- A small gear turns a drive through 90° in a motorised building kit. Its hardest place is a track drive.
- It meshes with a 20-tooth straight bevel gear, module 1, 20° pressure angle, 20.9 mm across its teeth. The two shafts cross at right angles; take their crossing as datum.
- Ratio 12:20, with this gear as driver.
- It sits on a plastic cross axle, 4.8 mm across with 1.84 mm ribs, pushed on by hand and held by friction.
- Behind it, the nearest bearing wall starts 12.1 mm from the crossing.
- Torque with the track jammed: 0.16 N m. Runs dry.
- 80,000 pieces a year.

With 12 teeth against 20, the pitch radius is 6 mm and the pitch circle lies 10 mm from the crossing, on a cone of 31°. The teeth run from 8.2 to 11.9 mm, which leaves 0.2 mm to the bearing wall.

Acetal suits a dry gear that runs against plastic, and the shape comes out of a two-part mould because straight bevel teeth narrow toward the front. Behind its tapered front the outside is nearly cylindrical, 13.5 mm across, with draft.

Jammed, 0.16 N m gives 27 N at the teeth. The mate's teeth reach only 10.4 mm from the crossing, so the load lies on the face from 8.2 to 10.4 mm, about 2.6 mm along the cone. With a Lewis form factor of 0.25 that is roughly 42 MPa at the root, under acetal's yield of about 65 MPa by a factor of 1.5.

There is no room for a hub, so the cross-shaped hole goes straight through the toothed body. About 1.4 mm of wall remains under the tooth roots at the narrow front. The hole grips the axle by 0.03 mm over 0.6 mm, at the thick back end.

CAD program (CadQuery, mm):

```python
"""Bevel pinion 12."""

import math
import cadquery as cq

GRID = 8.0
AXLE_D = 4.8
AXLE_RIB = 1.84
AXLE_GRIP, AXLE_SEAT = 0.03, 0.6  # a keyed hole nips the tips of the ribs by so much, over this length only: an axle slides in it with about 10 N. The moulds of such kits hold 0.01
AXLE_FLANK_PLAY, AXLE_MOUTH_PLAY = 0.04, 0.12  # over the ribs' flanks there; all round at the mouths
DRAFT = 0.6
SLOPE = math.tan(math.radians(DRAFT))
MODULE, PRESSURE, ADDENDUM, DEDENDUM, BACKLASH = 1.0, 20.0, 0.85, 1.2, 0.12
BEVEL_FACE, BEVEL_BACK = 1.8, 1.9  # before and behind the pitch circle


def turned(profile):
    """A solid of revolution about z from (radius, z) points."""
    return cq.Workplane("XZ").polyline(profile).close().revolve(360, (0, 0, 0), (0, 1, 0))


def cone(radius, root, tip):
    """A round post that has the radius at z = root, and narrows by the draft toward z = tip."""
    return turned([(0, root), (radius, root), (radius - SLOPE * abs(tip - root), tip), (0, tip)])


def keyed_hole(long=GRID):
    """An axle hole: a short waist that grips, with a lead-in from both ends."""
    taper = lambda waist, mouth: [(mouth / 2, -long / 2), (waist / 2, -AXLE_SEAT / 2), (waist / 2, AXLE_SEAT / 2), (mouth / 2, long / 2)]
    rib = taper(AXLE_RIB + AXLE_FLANK_PLAY, AXLE_RIB + AXLE_MOUTH_PLAY)
    outline = rib + [(-r, z) for r, z in rib[::-1]]
    bars = [cq.Workplane(plane).polyline(outline).close().extrude(AXLE_D, both=True) for plane in ("XZ", "YZ")]
    bore = turned([(0, -long / 2), *taper(AXLE_D - AXLE_GRIP, AXLE_D + AXLE_MOUTH_PLAY), (0, long / 2)])
    return bars[0].union(bars[1]).intersect(bore)


def toothed(z, teeth, flank):
    """An outline of teeth at height z, the first on +x. flank: (radius, half angle) at the root, halfway and at the tip."""
    spot = lambda k, side, level: (flank[level][0] * math.cos(a := math.tau * k / teeth + side * flank[level][1]), flank[level][0] * math.sin(a))
    outline = cq.Workplane("XY", origin=(0, 0, z)).moveTo(*spot(0, -1, 0))
    for k in range(teeth):
        outline = (
            outline.threePointArc(spot(k, -1, 1), spot(k, -1, 2))
            .lineTo(*spot(k, 1, 2))
            .threePointArc(spot(k, 1, 1), spot(k, 1, 0))
        )
        if k < teeth - 1:
            outline = outline.lineTo(*spot(k + 1, -1, 0))
    return outline.close().val()


teeth = 12
mate = 20

pitch, level = MODULE * teeth / 2, MODULE * mate / 2
slant, pitch_cone = math.hypot(pitch, level), math.atan2(pitch, level)
base = math.asin(math.sin(pitch_cone) * math.cos(math.radians(PRESSURE)))
involute = lambda g: math.acos(math.cos(g) / math.cos(base)) / math.sin(base) - math.acos(math.tan(base) / math.tan(g)) if g > base else 0
half = lambda g: (math.pi * MODULE / 2 - 1.5 * BACKLASH) / (2 * pitch) + involute(pitch_cone) - involute(g)
cones = (pitch_cone - math.atan(DEDENDUM / slant), pitch_cone, pitch_cone + math.atan(ADDENDUM / slant))
front, back, outside = level - BEVEL_FACE, level + BEVEL_BACK, pitch + ADDENDUM * math.cos(pitch_cone)

outlines = [toothed(z, teeth, [(z * math.tan(g), half(g)) for g in cones]) for z in (front, back)]
result = (
    cq.Workplane(obj=cq.Solid.makeLoft(outlines, True))
    .intersect(cone(outside, back, front - 1))
    .cut(keyed_hole().translate((0, 0, back - AXLE_SEAT / 2)))
)
```
